Four arms of a small racing quadcopter are clamped against its bottom plate. This part closes the clamp from below.

Datum: frame centre, on the arms' underside; z up.
- Inner M3 screws at (±15.25, ±15.25), 14 mm long. They must reach 3 mm into threaded posts that start at z 9.6.
- Outer M3 screws at (±27.6, ±32.2), 10 mm long. They should end flush with nuts whose tops lie at z 8.
- Screw heads are 5.7 mm across.
- Each arm runs from its inner to its outer screw, 54° off the nose.
- Four foam feet, each 15 mm wide and 28 mm long, stick underneath along the arms, from the inner screws outward.
- A rotor's 9 N thrust, 70.7 mm beyond the outer screw, presses the arm's root down with 30 N at the inner screw.
- Outdoor use; 3,000 a year.

The screw lengths settle the thickness. A 10 mm screw that ends at z 8 needs its head at z -2, so the plate is 2 mm thick. The inner screws must seat at z 9.6 + 3 - 14 = -1.4, so their heads are sunk 0.6 mm in 6.4 mm spot faces, which leave 1.4 mm under each head.

I rout it from phenolic laminate as an X, underside up, so that outline, holes and spot faces are cut in one clamping. The wings are 15 mm wide, with round ends of 7.5 mm radius about the outer screws and edges parallel to the arms; this gives the foam feet their full width. The 30 N at each root lands right beside an inner screw, so it goes into the screw head with little bending. A 14 mm hole in the middle takes out material between the four load paths.

CAD program (build123d, mm):

```python
"""Brace. The X that closes the arm clamp from below, drawn underside up"""

from math import atan2, copysign, cos, degrees, radians, sin, tan
from build123d import *

BRACE_T = 2
STACK = 30.5
HALF = STACK / 2
ARM_ANGLE = 54
ARM_SCREWS = 21
BRACE_R = 7.5
SPOT_FACE = 0.6  # sinks the inner arm screws, which then reach 3 into the stack posts
M3_HOLE = 3.2
HEAD_ROOM = 6.4
CORNERS = [(1, 1), (1, -1), (-1, -1), (-1, 1)]  # front left, front right, rear right, rear left
STACK_AT = [(sx * HALF, sy * HALF) for sx, sy in CORNERS]
ARM_AT = [Location((sx * HALF, sy * HALF, 0), degrees(atan2(sy * sin(radians(ARM_ANGLE)), sx * cos(radians(ARM_ANGLE))))) for sx, sy in CORNERS]


def on_arm(k, along, across=0, z=0):
    """A point of the frame, measured from the inner screw of arm k."""
    return tuple((ARM_AT[k] * Pos(along, across, z)).position)


ARM_SCREW_AT = [on_arm(k, ARM_SCREWS)[:2] for k in range(4)]


class Outline(BaseSketchObject):
    """A polygon of corners (x, y) or (x, y, radius), grown outward by `grow`."""

    def __init__(self, corners, grow=0, mode=Mode.ADD):
        points = [Vector(c[0], c[1]) for c in corners]
        sense = copysign(1, sum(a.cross(b).Z for a, b in zip(points, points[1:] + points[:1])))
        turns = []
        for before, point, after, corner in zip(points[-1:] + points, points, points[1:] + points[:1], corners):
            way_in, way_out = (point - before).normalized(), (after - point).normalized()
            turn = atan2(way_in.cross(way_out).Z, way_in.dot(way_out))
            left = (way_in + way_out).normalized().rotate(Axis.Z, 90)
            point -= left * (sense * grow / cos(turn / 2))
            radius = max(corner[2] + grow * sense * copysign(1, turn), 0.4) if len(corner) > 2 else 0
            reach = radius * abs(tan(turn / 2))
            turns.append((point - way_in * reach, point + left * copysign(radius / cos(turn / 2) - radius, turn), point + way_out * reach))
        with BuildLine(mode=Mode.PRIVATE) as line:
            for (start, middle, end), (following, _, _) in zip(turns, turns[1:] + turns[:1]):
                if (end - start).length > 1e-6:
                    ThreePointArc(start, middle, end)
                if (following - end).length > 1e-6:
                    Line(end, following)
        face = Face(line.wire())
        super().__init__(face if face.normal_at().Z > 0 else -face, mode=mode)


def flipped(corners):
    """The mirror image across the x axis, in the order that continues the outline."""
    return [(x, -y, *r) for x, y, *r in reversed(corners) if y]


def both_sides(corners):
    return corners + flipped(corners)


def rearward(corners):
    return [(-x, *rest) for x, *rest in reversed(corners) if x]


def round_end(centre, radius, first, last):
    """Two corners that make one arc about centre, between two directions in degrees."""
    step = radians(last - first) / 4
    return [(centre[0] + radius / cos(step) * cos(radians(first) + k * step), centre[1] + radius / cos(step) * sin(radians(first) + k * step), radius) for k in (1, 3)]


def wing_edge(radius, direction, x=None, y=None):
    """Where the tangent to a wing's round end, facing that direction, reaches x or y."""
    c, s = cos(radians(direction)), sin(radians(direction))
    reach = ARM_SCREW_AT[0][0] * c + ARM_SCREW_AT[0][1] * s + radius
    return ((reach - y * s) / c, y) if x is None else (x, (reach - x * c) / s)


first, last = ARM_ANGLE - 90, ARM_ANGLE + 90
wing = [(*wing_edge(BRACE_R, first, y=0), 8), *round_end(ARM_SCREW_AT[0], BRACE_R, first, last), (*wing_edge(BRACE_R, last, x=0), 22)]
with BuildPart() as brace:
    with BuildSketch():
        Outline(both_sides(wing + rearward(wing)))
        Circle(7, mode=Mode.SUBTRACT)
        with Locations(*STACK_AT, *ARM_SCREW_AT):
            Circle(M3_HOLE / 2, mode=Mode.SUBTRACT)
    extrude(amount=BRACE_T)
    with Locations(*[(x, y, BRACE_T) for x, y in STACK_AT]):
        Hole(HEAD_ROOM / 2, SPOT_FACE)

result = brace.part
```
